This flange ends a cross tube of a tracked robot, and a track frame is bolted to it.

- Datum: the tube's axis and the flange's outer face.
- Tube: aluminium, 40 mm outside, 8 mm wall. It stops 3 mm short of the outer face and is joined for good.
- Track frame: flat against the outer face, held by two M10 bolts on a horizontal line, 35 mm each side of the axis. Its plate reaches at least 22 mm above that line.
- Inboard, each bolt has a 20 mm washer and a nut.
- Load: up to 4 kN upward when the robot comes off a ledge, acting 21 mm outboard of the outer face.
- Mud and water.
- Needed: 80 a year.

The joint must carry 4 kN x 21 mm = 84 N m as well as the shear. The frame plate bears on the flange 22 mm above the bolts, so each bolt is pulled with 84 / 0.022 / 2 = 1.9 kN, which is little for an M10.

The flange is laser-cut from 9.53 mm 6061-T6, the tube's own alloy, and welded to it. A 40.4 mm hole lets the tube slip in. As the tube ends 3 mm short, a weld inside the hole stays below the face, and the track frame still sits flat.

The outline wraps three circles: 30 mm radius round the tube and 14 mm round each bolt. That leaves 9.8 mm of metal round the tube for the weld, and 9.3 mm between the tube's hole and each 11 mm bolt hole. The washers' inner edges stand 5 mm off the tube, which is the room for the inboard fillet.

The model, in build123d:

```python
"""Frame flange."""

import math
from build123d import *

T95 = 9.53
CLEAR = {3: 3.4, 4: 4.5, 5: 5.5, 6: 6.6, 8: 9, 10: 11}  # clearance holes
SIDES = (-1, 1)
CROSS_D = 40
FLANGE_PITCH = 70
FLANGE_BOSS, FLANGE_END = 30, 14  # radii round the tube and round a bolt


def polar(radius, angle, centre=(0, 0)):
    return centre[0] + radius * math.cos(math.radians(angle)), centre[1] + radius * math.sin(math.radians(angle))


def wrap(circles):
    """The outline of a band laid round circles (x, y, radius), which are listed anticlockwise."""
    ways = [math.degrees(math.atan2(b[1] - a[1], b[0] - a[0]) - math.acos((a[2] - b[2]) / math.dist(a[:2], b[:2]))) for a, b in zip(circles, circles[1:] + circles[:1])]
    with BuildSketch() as sketch:
        with BuildLine():
            for k, (here, there) in enumerate(zip(circles, circles[1:] + circles[:1])):
                CenterArc(here[:2], here[2], ways[k - 1], (ways[k] - ways[k - 1]) % 360)
                Line(polar(here[2], ways[k], here), polar(there[2], ways[k], there))
        make_face()
    return sketch.sketch


def holes(d, places):
    """Round holes in the sketch."""
    with Locations(*places):
        Circle(d / 2, mode=Mode.SUBTRACT)


with BuildPart() as flange:
    with BuildSketch():
        add(wrap([(-FLANGE_PITCH / 2, 0, FLANGE_END), (0, 0, FLANGE_BOSS), (FLANGE_PITCH / 2, 0, FLANGE_END), (0, 0, FLANGE_BOSS)]))
        holes(CROSS_D + 0.4, [(0, 0)])
        holes(CLEAR[10], [(s * FLANGE_PITCH / 2, 0) for s in SIDES])
    extrude(amount=T95)

result = flange.part
```
